In the nose of a walking robot, pairs of rods push a 12 mm platform about; this piece joins one pair to the platform's rear face. Two countersunk M5 × 20 screws come through the platform, 30 mm apart. Midway between them is the datum. The rod ends' balls must lie 53 mm to either side of it and 20 mm behind the platform. Each ball with its two spacers is 30 mm wide and is held by an M8 × 45 bolt driven in from outside, toward the datum. The rods leave rearward, 35° off square to the platform, with 15 mm necks, and may tilt 22° toward the piece. A rod pushes or pulls with up to 1.8 kN. Three a robot, six a year.

The balls' places give the length: 2 × (53 − 15) = 76 mm between the end faces, against which the spacers are clamped. The piece is a plain block of 6061-T6, milled on all sides, with its threads cut in a jig.

An M8 × 45 bolt has 15 mm left after the 30 mm stack, nearly two diameters. The end threads are 17 mm deep to take it. The two M5 threads are 10 mm deep for the 8 mm of screw that come through the platform, and end above the M8 holes.

The block is kept small where the rods swing. It is 22 mm wide and ends 10 mm behind the balls, so a neck tilted 22° still passes its edge by more than 1 mm.

The model, in build123d:

```python
"""Ball block."""

from build123d import *

COARSE = {3: 0.5, 4: 0.7, 5: 0.8, 6: 1, 8: 1.25, 10: 1.5, 12: 1.75, 16: 2}
TAP_DRILL = {3: 2.5, 4: 3.3, 5: 4.2, 6: 5, 8: 6.8, 12: 10.2, 16: 14}
BAR_SIDE = 53
LUG_CHEEK = 22
SWIVEL_SPAN = 30  # over its two spacers
BALL_BOLT = 8
BLOCK, BLOCK_BALL, BLOCK_HOLES = (2 * BAR_SIDE - SWIVEL_SPAN, LUG_CHEEK, 30), 20, 30
DOWN = (Align.CENTER, Align.CENTER, Align.MAX)


def facing(at, way):
    """A place whose z points the given way."""
    return Location(Plane(at, z_dir=way))


def bore(d, depth):
    """A flat-bottomed hole into the face at the present locations."""
    Cylinder(d / 2, depth, align=DOWN, mode=Mode.SUBTRACT)


def tapped(m, depth):
    """A blind thread, drilled three pitches deeper."""
    bore(m, depth)
    bore(TAP_DRILL[m], depth + 3 * COARSE[m])


with BuildPart() as block:
    Box(*BLOCK, align=DOWN)
    with GridLocations(BLOCK_HOLES, 0, 2, 1):
        tapped(5, 10)
    with Locations(*[facing((i * BLOCK[0] / 2, 0, -BLOCK_BALL), (i, 0, 0)) for i in (-1, 1)]):
        tapped(BALL_BOLT, 17)

result = block.part
```
